A motor's 42 magnets, each 25 mm high, 9 mm wide and 3 mm thick, with about 0.9 T at their faces, have to turn round a 140 mm stator with their inner faces on a 141 mm circle; this part carries them, closes their magnetic circuit and passes 30 N m to the hub. Depths count down from the hub's shoulder: there it centres on a 59 mm pilot and takes six M4 screws and a 4 mm dowel, all on a 70 mm circle, the dowel at 15° from a screw. The magnets lie from 9 to 34 mm deep with a 2.5 mm spacer ring above them, the stator's screw heads come up to 5 mm, the case leaves 154 mm across, and we build 20,000 a year.

The magnetic circuit needs steel, and a cup this thin would waste most of a solid blank. So it is drawn from 3.04 mm DC01 sheet, then zinc plated against rust.

Drawing alone isn't true enough for a 0.5 mm air gap. The pilot hole and the magnets' bore are therefore turned in one chucking, so they share an axis. The bore is 147.1 mm, which leaves 0.05 mm for adhesive behind each magnet and a wall of 2.8 mm. Half a magnet's width at 0.9 T puts 0.9 x 4.5 / 2.8 = 1.45 T into that wall, which plain steel carries.

The bore stops 6.5 mm below the shoulder, inside the drawn corner, and leaves a step of about 0.8 mm for the spacer ring to rest on. Six 4.5 mm holes pass the screws. The dowel, at 35 mm radius, could bear the whole torque alone: 857 N.

The part in CadQuery (millimetres):

```python
"""Rotor cup, open side down. The hub's shoulder is at z = 59, so a depth below it is 59 - z."""

from math import cos, radians, sin
import cadquery as cq

LEAD_IN = 0.5
HUB_HOLES = 6
WHEEL_PCD = 70
SHOULDER_Z = 59
PILOT_D = 59
DOWEL_D = 4
DOWEL_ANGLE = 15
DOWEL_PLAY = 0.1
STATOR_D = 140
STACK_Z = 25
AIR_GAP = 0.5
MAGNET_T = 3
MAGNET_H = 25
BOND = 0.05
CUP_BORE = STATOR_D + 2 * (AIR_GAP + MAGNET_T + BOND)
CUP_T, CUP_DRAWN_D, CUP_R, CUP_RIM_Z, CUP_HOLE, CUP_PILOT = 3.04, 146.6, 6.1, 24.5, 4.5, PILOT_D + 0.05
CAGE_H = 2.5


def polar(r, angle):
    return r * cos(radians(angle)), r * sin(radians(angle))


CUP_SPOTS = [polar(WHEEL_PCD / 2, k * 360 / HUB_HOLES) for k in range(HUB_HOLES)]
DOWEL_SPOT = polar(WHEEL_PCD / 2, DOWEL_ANGLE)

CUP_UNDER = SHOULDER_Z - CUP_T
MAGNET_TOP = STACK_Z + MAGNET_H
CAGE_TOP = MAGNET_TOP + CAGE_H

inside, outside = CUP_DRAWN_D / 2, CUP_DRAWN_D / 2 + CUP_T
outer_r = CUP_R + CUP_T

cup = (
    cq.Workplane("XZ")
    .moveTo(CUP_PILOT / 2, CUP_UNDER)
    .lineTo(inside - CUP_R, CUP_UNDER)
    .tangentArcPoint((CUP_R, -CUP_R))
    .lineTo(inside, CUP_RIM_Z)
    .lineTo(outside, CUP_RIM_Z)
    .lineTo(outside, SHOULDER_Z - outer_r)
    .tangentArcPoint((-outer_r, outer_r))
    .lineTo(CUP_PILOT / 2 + LEAD_IN, SHOULDER_Z)
    .lineTo(CUP_PILOT / 2, SHOULDER_Z - LEAD_IN)
    .close()
    .revolve(360, (0, 0, 0), (0, 1, 0))
)

# magnet seat, with a step that the spacer ring (CAGE) stops on
seat = (
    cq.Workplane("XZ")
    .polyline([(0, CUP_RIM_Z), (CUP_BORE / 2 + LEAD_IN, CUP_RIM_Z), (CUP_BORE / 2, CUP_RIM_Z + LEAD_IN),
               (CUP_BORE / 2, CAGE_TOP), (0, CAGE_TOP)])
    .close()
    .revolve(360, (0, 0, 0), (0, 1, 0))
)

result = (
    cup.cut(seat)
    .copyWorkplane(cq.Workplane("XY", origin=(0, 0, SHOULDER_Z)))
    .pushPoints(CUP_SPOTS)
    .hole(CUP_HOLE, CUP_T)
    .pushPoints([DOWEL_SPOT])
    .hole(DOWEL_D + DOWEL_PLAY, CUP_T)
)
```
